A drone's satellite receiver needs open sky, so this part holds it out behind the tail, leaning back 20° to lie level in forward flight. From a datum midway between the two rearmost standoffs, at the lower body plate's top face, the standoffs are 6 mm round, 25 mm high and 25.6 mm apart, and both body plates end about 14 mm behind them; just ahead of each stands an arm's upright plate, already fitted, its face 5.5 mm from the standoff's axis and the corner of a nut in it 5.05 mm; the receiver, 22 mm square, 8 mm thick and 9 g, is held by double-sided tape and has its underside centred 57 mm behind and 12.5 mm up, with a plug 7 x 2.8 mm leaving toward the body. The load is under 1 N in flight, plus knocks on landing, in all weathers; 200 a year are wanted, and the part goes on before the upper body plate.

With the upper plate off, the two standoffs are free at the top, so the bracket simply slides down over them on two sleeves. It needs no screws, because the closed body traps it. The sleeves are 9.6 mm outside and 6.4 in bore, which leaves a 1.6 mm wall and 0.2 mm of play all round, with a small lead-in at the bottom. They are 24.6 mm long, 0.4 mm short of the standoffs at the top: powder printing errs by some 0.3 mm, so a sleeve drawn at the full 25 mm could hold the upper plate off the standoffs. Sleeves 10 mm outside would pass the nuts in the arms' plates by only 0.05 mm; at 9.6 mm they pass by 0.25 mm.

Two cheeks, each 4 mm thick, run back from the sleeves to a square tray, 26 mm outside. They are 12 mm deep at the root, ample for 9 g.

The tray is tilted 20° and has a 22.4 mm pocket, 6 mm deep, so the top of the receiver stands proud with a clear view of the sky. A ledge carries the receiver round its edge and is open in the middle. A gap in the front wall lets the plug through.

Sleeves, cheeks and tilted tray come out in one piece from PA12 powder, and 200 a year would not pay for a mould.

The part in build123d (millimetres):

```python
"""Tail bracket. Two sleeves slide over the last standoffs; two cheeks carry a tray for the satellite receiver.

The origin is on the ground under the craft's centre, with y toward the tail and z up; the brief's datum lies at (0, 133.3, 87).
"""

from math import atan2, cos, degrees, radians, sin
from build123d import *

LEG_H = 83
BOTTOM_T = 4
BODY_GAP = 25
FLOOR_Z = LEG_H + BOTTOM_T
STANDOFF_D, STANDOFF_PITCH = 6, 16
FRONT_X, REAR_X, MOTOR_Y = 164, 155, 134
FRONT_SWEEP = -1
REAR_SWEEP = 3.5
TRUSS_L = 142
TAIL_Z, TAIL_WALL, TAIL_CHEEK, TAIL_SLEEVE_D, GPS_W, GPS_H = (94, 106), 2, 4, 9.6, 22, 6  # the sleeves clear the nuts in the arms' plates
TAIL_SLEEVE_L = BODY_GAP - 0.4  # so that a sleeve printed long doesn't hold the upper plate off the standoffs
GPS_AT, GPS_TILT = (190, 99.5), 20  # it leans back, and so lies level in forward flight
GPS_PLUG = (7, 5.5, 2.8)
ON = (Align.CENTER, Align.CENTER, Align.MIN)
UNDER = (Align.CENTER, Align.CENTER, Align.MAX)
CORNERS = [(1, -1), (-1, -1), (-1, 1), (1, 1)]


def ray(corner, turn):
    """On a corner's motor axis at z = 0, with x pointing in along the arm to the body; turn swings it toward the craft's middle."""
    side, end = corner
    angle = radians((FRONT_SWEEP if end < 0 else REAR_SWEEP) + turn)
    return Pos(side * (FRONT_X if end < 0 else REAR_X), end * MOTOR_Y) * Rot(0, 0, degrees(atan2(-end * sin(angle), -side * cos(angle))))


def standoffs(turn):
    return [ray(corner, turn) * Pos(TRUSS_L, side * STANDOFF_PITCH / 2) for corner in CORNERS for side in (1, -1)]


END_POSTS = standoffs(0)
TAIL_POST = max((post.position for post in END_POSTS), key=lambda p: (round(p.Y), p.X))
GPS = Pos(0, *GPS_AT) * Rot(-GPS_TILT, 0, 0)

tray = GPS_W + 2 * TAIL_WALL
root, end = [(TAIL_POST.Y, z) for z in TAIL_Z], [tuple((GPS * Pos(0, 3 - tray / 2, z)).position)[1:] for z in (-GPS_H, GPS_H)]
with BuildPart() as bracket:
    with Locations((0, TAIL_POST.Y, FLOOR_Z)):
        with GridLocations(2 * TAIL_POST.X, 0, 2, 1):
            Cylinder(TAIL_SLEEVE_D / 2, TAIL_SLEEVE_L, align=ON)
    with BuildSketch(*[Plane.YZ.offset(side * (tray - TAIL_CHEEK) / 2) for side in (1, -1)]):
        Polygon(root[0], *end, root[1], align=None)
    extrude(amount=TAIL_CHEEK / 2, both=True)
    with BuildSketch(Plane(GPS)):
        RectangleRounded(tray, tray, 3)
    extrude(amount=GPS_H, both=True)
    with Locations(GPS):
        Box(GPS_W + 0.4, GPS_W + 0.4, GPS_H, align=ON, mode=Mode.SUBTRACT)
        Box(GPS_W - 6, GPS_W - 6, GPS_H, align=UNDER, mode=Mode.SUBTRACT)
        with Locations((0, -tray / 2, (GPS_H - 2) / 2)):
            Box(GPS_PLUG[0] + 1, 3 * TAIL_WALL, GPS_PLUG[2] + 0.6, mode=Mode.SUBTRACT)  # for its plug
    with Locations((0, TAIL_POST.Y, FLOOR_Z)):
        with GridLocations(2 * TAIL_POST.X, 0, 2, 1):
            Cylinder(STANDOFF_D / 2 + 0.2, BODY_GAP, align=ON, mode=Mode.SUBTRACT)
            Cone(STANDOFF_D / 2 + 0.7, STANDOFF_D / 2, 0.7, align=ON, mode=Mode.SUBTRACT)

result = bracket.part
```
